- Guides a flat lead through the end wall of a servo case, keeps dust out and holds the lead when it is tugged.
- Datum: the lead's centre at the wall's outer face; all in mm.
- The lead has three cores side by side, 3.9 × 1.3 in all.
- The wall is 1.4 thick. Its notch is 5.2 wide, from 1.45 below the datum to 2.05 above; a second case part closes the top.
- Behind the wall there is a round-ended pocket, 9.4 wide and 3.2 deep inward. Its floor is 1.75 below the datum and the case's foot 1.25 above.
- Outside, a mounting post has a 10 × 8 window for the lead.
- A pull of 20 N must not reach the solder joints.
- Grease, tyre dust, 5 to 35 °C. 5,000 a year.

Sealing a notch between two case parts asks for something that squeezes as they close. Nitrile rubber does that and tolerates grease. It is compression moulded, with a side core for the lead's slot.

The neck fills the notch's width and is 3.8 mm high in a 3.5 mm opening, so closing the case squeezes it by 0.3 mm. The slot is 3.6 × 1.0 mm, 0.3 mm under the lead each way, and grips it; the lead is bonded in as well.

For the pull, a 9.4 × 3.2 mm block lies behind the wall. It is 2.1 mm wider than the notch on each side. Its ends are round, so 0.5 mm a side lies flat on the wall and takes the pull first; whether that holds 20 N is to be tested.

Outside, a 6 × 3.1 mm flange covers the notch's sides but for their top 0.5 mm, where the squeezed neck alone keeps dust out, and a short rounded nose supports the lead where it bends. Together they stand out 1.3 mm and fit the post's window.

CAD program (build123d, mm):

```python
"""Grommet. Its axis is Z, pointing out of the case; z = 0 is the outside of the wall."""

from build123d import *

LOWER_SEAM = 4.4
EDGE = 0.2
SPIGOT_H = 0.8
FLOOR, TRAY_WALL = 0.9, 1.4
NOTCH_W = 5.2
CORE_D, LEAD_Z = 1.3, 2.35
LEAD_GRIP, NECK_SQUEEZE = 0.3, 0.3  # the grommet's slot is smaller than the lead, and its neck higher than the notch
ANCHOR_W, ANCHOR_T, ANCHOR_SINK = 9.4, 3.2, 0.3  # the grommet's inner block lies behind the wall, in a pocket of the floor
FLANGE_W, FLANGE_H, FLANGE_T, FLANGE_R = 6, 3.1, 0.8, 0.6
NOSE_W, NOSE_H, NOSE_L, NOSE_R = 5.5, 2.9, 0.5, 1
CASE_FOOT = LOWER_SEAM - SPIGOT_H


def lead_slot_outline():
    with BuildSketch(mode=Mode.PRIVATE) as sketch:
        SlotOverall(3 * CORE_D - LEAD_GRIP, CORE_D - LEAD_GRIP)
    return sketch.sketch


def level(z):
    return Plane.XY.offset(z)


def rim_at(part, z):
    """The outer edges of the faces that lie at a height."""
    faces = part.faces().filter_by(Plane.XY).filter_by_position(Axis.Z, z - 0.01, z + 0.01)
    return [edge for face in faces for edge in face.outer_wire().edges()]


with BuildPart() as grommet:
    with BuildSketch():
        RectangleRounded(FLANGE_W, FLANGE_H, FLANGE_R)
    extrude(amount=FLANGE_T)
    with BuildSketch(level(FLANGE_T)):
        RectangleRounded(NOSE_W, NOSE_H, NOSE_R)
    extrude(amount=NOSE_L)
    fillet(rim_at(grommet, FLANGE_T + NOSE_L), EDGE)
    # Neck in the wall's notch, and the block behind the wall that anchors the lead
    with Locations((0, FLOOR - LEAD_Z, 0)):
        Box(NOTCH_W, LOWER_SEAM - FLOOR + NECK_SQUEEZE, TRAY_WALL, align=(Align.CENTER, Align.MIN, Align.MAX))
    with BuildSketch(Plane.XZ.offset(LEAD_Z - CASE_FOOT)):
        with Locations((0, -TRAY_WALL - ANCHOR_T / 2)):
            SlotOverall(ANCHOR_W, ANCHOR_T)
    extrude(amount=CASE_FOOT - FLOOR + ANCHOR_SINK)
    extrude(lead_slot_outline(), TRAY_WALL + ANCHOR_T, both=True, mode=Mode.SUBTRACT)

result = grommet.part
```
